An air cylinder swings each fork of a sack gripper through 70°. This part passes the cylinder's force to the fork.

Work from the fork's pivot axis, with the fork shut. The fork offers a flat underside 32.5 mm below the axis, on an aluminium hub 65 mm high. Two vertical 9 mm holes, 18 mm apart and centred under the axis, run through hub and beam. The cylinder's clevis pin is 16 mm and belongs 45 mm toward the gripper's middle and 78 mm below the axis. The clevis has a slot of 16 mm.

The force reaches 2,000 N, when the cylinder's lock holds the fork shut. It acts 14° off level, with a lever of 86 mm about the axis. A full sack lies underneath, so stay within 115 mm of the axis as the fork swings. The part works in dust. 3,000 a year.

The slot fixes the thickness. A 15 mm plate leaves 0.5 mm on each side in the clevis, and gives the pin a wide seat without a bush. I use mild steel, because threads and pin hole both see the load reverse at every sack.

Steel can't be welded to the aluminium hub, so the lever is screwed on. Two M8 threads go into its upper edge, and long screws come down through the hub. The 2,000 N makes about 109 Nm at the joint. Tipping over the end of the flat edge, 18 mm from the middle, the far screw takes about 3.6 kN, which is small for M8.

The outline spreads to 44 mm at the hub and narrows to a 16 mm radius round the pin. It reaches 106 mm from the axis, so it passes over the sack. A laser cuts the shape. The pin hole is reamed afterwards for a close fit.

The model, in FreeCAD:

```python
"""Fork lever, drawn lying flat: the fork's pivot axis is the z axis, y points up, and the gripper's middle lies toward -x."""

import math
import FreeCAD as App
import Part
from FreeCAD import Vector


def polar(radius, angle, about=(0, 0)):
    return (about[0] + radius * math.cos(math.radians(angle)), about[1] + radius * math.sin(math.radians(angle)))


def belt(circles):
    """The arcs of an outline, each as start, middle and end; straight lines join them."""
    normals = [math.degrees(math.atan2(b[1] - a[1], b[0] - a[0]) - math.acos((a[2] - b[2]) / math.dist(a[:2], b[:2]))) for a, b in zip(circles, circles[1:] + circles[:1])]
    arcs = []
    for k, (u, v, r) in enumerate(circles):
        sweep = (normals[k] - normals[k - 1]) % 360 - (360 if r < 0 else 0)
        arcs.append([Vector(*polar(r, normals[k - 1] + sweep * t, (u, v)), 0) for t in (0, 0.5, 1)])
    return arcs


PITCH = 1.25
TAP_DRILL = 6.8
FORK_HUB = 65
LEVER_RADIUS = 90
LEVER_ANGLE = -120
LEVER_SHEET = 15
CLEVIS_PIN = 16


def outline(circles):
    """The face of an outline."""
    arcs = belt(circles)
    edges = []
    for arc, following in zip(arcs, arcs[1:] + arcs[:1]):
        edges.append(Part.Arc(*arc).toShape())
        edges.append(Part.LineSegment(arc[2], following[0]).toShape())
    return Part.Face(Part.Wire(edges))


def tapped(place, d, depth):
    """The cutter of a tapped hole that goes down along -y from its place."""
    r, core = d / 2, TAP_DRILL / 2
    deep = depth + 2 * PITCH
    profile = [(0, 0.5), (r, 0.5), (r, -depth), (core, -depth), (core, -deep), (0, -deep - 0.364 * core)]
    points = [place + Vector(u, v, 0) for u, v in profile]
    return Part.Face(Part.makePolygon(points + points[:1])).revolve(place, Vector(0, 1, 0), 360)


HALF_FORK = FORK_HUB / 2
LEVER_HOLES = (-9, 9)
FORK_LEVER = [(18, -HALF_FORK - 4, 4), (-18, -HALF_FORK - 4, 4), (-36, -46, -12), (*polar(LEVER_RADIUS, LEVER_ANGLE), 16), (14, -56, 8)]

cuts = [tapped(Vector(x, -HALF_FORK, LEVER_SHEET / 2), 8, 18) for x in LEVER_HOLES]
cuts.append(Part.makeCylinder(CLEVIS_PIN / 2, LEVER_SHEET + 2, Vector(*polar(LEVER_RADIUS, LEVER_ANGLE), -1)))

result = outline(FORK_LEVER).extrude(Vector(0, 0, LEVER_SHEET))
for tool in cuts:
    result = result.cut(tool)

Part.show(result)
```
